This is the face to which a robot's user bolts the tool. Distances run forward from the reducer's output face.

- Reducer output: 16 mm bore, 9 mm deep, and eight M4 threads on a 24 mm circle. M4 × 16 screws may enter it by 6 mm.
- A lip seal for a 40 mm shaft sits from 3.5 to 7.5 mm.
- The wrist housing surrounds the part with a 64 mm recess from 8.5 to 13.5 mm.
- Tool face at 20.5 mm, to ISO 9409-1-50-4-M6: 63 mm spigot, 31.5 mm recess, four M6 threads on a 50 mm circle, and a 6 mm dowel hole on the same circle, 45° from the threads. The tool's pin enters by 8 mm.
- The tool's own spigot enters the recess by 3 mm.
- Payload 6 kg; peak torque 33 N·m.
- A zero mark must show at the rim.
- 1,500 a year.

Users change tools many times on these threads, and a seal runs on the part, so I choose C45 steel rather than aluminium. It is turned, ground where the seal runs and blackened.

Three steps do the work: a 16 mm spigot, 3 mm long, that centres it in the reducer; a 40 mm neck for the seal; and the 63 mm disc, 11.5 mm thick. The disc starts at 9 mm and turns 0.5 mm clear of the housing, which shields the seal.

The recess is 10.5 mm deep. That leaves a 10 mm floor, so M4 × 16 screws enter the reducer by their 6 mm, and 6.5 mm stay free above their heads for the tool's spigot. Peak torque asks 33 / 0.012 / 8 = 340 N of friction at each screw.

The M6 threads stop 9 mm deep, which is 1.5 diameters, and only their 5 mm drill goes right through the disc. The wrist housing stands only 0.5 mm behind it, so in threads of full length a tool screw that enters by 12 mm would jam against the housing. Here a long screw binds where the thread ends: even with two incomplete turns at its tip, it reaches about 11 mm. It then leaves the tool loose, so the robot's manual must limit the entry to 9 mm. The dowel hole is blind, 8.5 mm deep, so the pin has 0.5 mm to spare. A 2 mm dot drilled into the rim marks zero.

The model, in CadQuery:

```python
"""Tool flange. z runs forward from the back of its spigot; the reducer's output face lies at z = 3."""

import cadquery as cq

LEAD_IN = 0.5
PILOT_PLAY = 0.04
WAVE_HOLLOW = 16
WAVE_SPIGOT = 3
TOOL_FLANGE = [(WAVE_HOLLOW - PILOT_PLAY, WAVE_SPIGOT), (40, 9), (63, 11.5)]  # ISO 9409-1-50-4-M6
FLANGE_RECESS = (31.5, 10.5)  # 6.5 of its depth stay free above the screw heads
FLANGE_DOWEL, FLANGE_PIN = (0, 25), (6, 16)  # place and size of the tool's diamond pin, which enters the flange's 6 H7 hole
PIN_ROOM = 0.5  # between a pin's free end and the floor of its blind hole, which keeps it from creeping out
MARK = (2, 1)  # diameter and depth of the dots that line up across J2 and the wrist axes at zero, for mastering
FLANGE_FACE = sum(length for _, length in TOOL_FLANGE)
FLANGE_PIN_HOLE = (FLANGE_PIN[0], FLANGE_PIN[1] / 2 + PIN_ROOM)


def drilled(d, depth):
    """A blind hole down from the origin, with its drill point."""
    return (
        cq.Workplane("XZ")
        .polyline([(0, 0), (d / 2, 0), (d / 2, -depth), (0, -depth - 0.3 * d)])
        .close()
        .revolve(360, (0, 0), (0, 1))
    )


spigot_r, seal_r, disc_r = (d / 2 for d, _ in TOOL_FLANGE)
recess_r = FLANGE_RECESS[0] / 2
recess_floor = FLANGE_FACE - FLANGE_RECESS[1]
disc_back = FLANGE_FACE - TOOL_FLANGE[-1][1]

flange = (
    cq.Workplane("XZ")
    .polyline([
        (0, 0),
        (spigot_r - LEAD_IN, 0),
        (spigot_r, LEAD_IN),
        (spigot_r, WAVE_SPIGOT),
        (seal_r - LEAD_IN, WAVE_SPIGOT),
        (seal_r, WAVE_SPIGOT + LEAD_IN),
        (seal_r, disc_back),
        (disc_r - LEAD_IN, disc_back),
        (disc_r, disc_back + LEAD_IN),
        (disc_r, FLANGE_FACE - LEAD_IN),
        (disc_r - LEAD_IN, FLANGE_FACE),
        (recess_r + LEAD_IN, FLANGE_FACE),
        (recess_r, FLANGE_FACE - LEAD_IN),
        (recess_r, recess_floor),
        (0, recess_floor),
    ])
    .close()
    .revolve(360, (0, 0), (0, 1))
)

# J6 output screws
flange = (
    flange.copyWorkplane(cq.Workplane("XY", origin=(0, 0, recess_floor)))
    .polarArray(12, 0, 360, 8)
    .hole(4.5, recess_floor - WAVE_SPIGOT)
)

# The tool's threads stop 9 deep, so that no screw reaches the wrist housing; only their drill goes through the disc
for d, depth in ((6, 9), (5, 12)):
    flange = (
        flange.copyWorkplane(cq.Workplane("XY", origin=(0, 0, FLANGE_FACE)))
        .polarArray(25, 45, 360, 4)
        .hole(d, depth)
    )

flange = flange.cut(drilled(*FLANGE_PIN_HOLE).translate((*FLANGE_DOWEL, FLANGE_FACE)))
flange = flange.cut(drilled(*MARK).rotate((0, 0, 0), (0, 1, 0), 90).translate((disc_r, 0, 19)))

result = flange
```
